The gear basket on a robot's sloping nose has a wire-mesh front. Two uprights behind the mesh hold back heavier gear.

Datum: the point where the upright's axis meets the foot strip; x points forward, z up.
- Foot strip: steel, 50 mm wide, falling forward at 33°. The datum lies about 20 mm along the slope from its upper edge.
- Top beam: a level underside at z = 490 mm, from x = −21 to 21 mm.
- The mesh's rear wires are at x = 17 mm.
- Load: 300 N forward at mid-height, from shifting tools and ropes in a hard stop.
- 400 a year, open to rain and mud.

I use 30 mm square tube with a 1.5 mm wall. Its front face stands at x = 15 mm, 2 mm behind the mesh, so long gear bears on the tubes and not on the wires alone. Its faces are flat, so ropes and tools don't catch on it.

Under 300 N at mid-height the moment is 300 N × 490 mm / 4 = 37 N m, and the stress about 25 MPa. Mild steel is plenty; the size follows from a good weld footing rather than strength.

The lower end is mitred at 33° to sit flat on the strip. The cut lengthens its footprint to 36 mm, which still lies within the strip's 50 mm. The upper end is square and meets the beam's underside 490 mm above the datum. The same piece serves left and right.

CAD program (FreeCAD, mm):

```python
"""Basket upright."""

import math
import FreeCAD as App
import Part
from FreeCAD import Vector


def cos(degrees):
    return math.cos(math.radians(degrees))


def tan(degrees):
    return math.tan(math.radians(degrees))


NOSE_TOP = (525, 862)
NOSE_ANGLE = 33
TUBE = 30
ANGLE, ANGLE_T = 45, 3
BASKET_TOP_Z = 1043
UPRIGHT_X = 1016


def nose_z(x, above=0):
    """Top of the nose plate, or a plane so far above it."""
    return NOSE_TOP[1] + above / cos(NOSE_ANGLE) - (x - NOSE_TOP[0]) * tan(NOSE_ANGLE)


def rounded_bar(w, h, r, z, length):
    """A bar along z with rounded long edges, centred on the z axis."""
    box = Part.makeBox(w, h, length, Vector(-w / 2, -h / 2, z))
    return box.makeFillet(r, [e for e in box.Edges if e.BoundBox.ZLength > length / 2])


SQUARE = {"w": TUBE, "h": TUBE, "wall": 1.5, "r": 3}
BASKET_BEAM_Z = BASKET_TOP_Z - ANGLE_T

length = BASKET_BEAM_Z - ANGLE_T - nose_z(UPRIGHT_X, ANGLE_T)
start = -NOSE_ANGLE
w, h, wall, r = SQUARE["w"], SQUARE["h"], SQUARE["wall"], SQUARE["r"]

# Square tube, overlong at the foot
outer = rounded_bar(w, h, r, -ANGLE, length + ANGLE)
inner = rounded_bar(w - 2 * wall, h - 2 * wall, r - wall, -2 * ANGLE, length + 3 * ANGLE)
bar = outer.cut(inner)

# Mitre the foot to the slope of the nose
waste = Part.Face(Part.makePolygon([
    Vector(-ANGLE, -ANGLE, -ANGLE * tan(start)),
    Vector(ANGLE, -ANGLE, ANGLE * tan(start)),
    Vector(ANGLE, -ANGLE, -2 * ANGLE),
    Vector(-ANGLE, -ANGLE, -2 * ANGLE),
    Vector(-ANGLE, -ANGLE, -ANGLE * tan(start)),
])).extrude(Vector(0, 2 * ANGLE, 0))

result = bar.cut(waste)
Part.show(result)
```
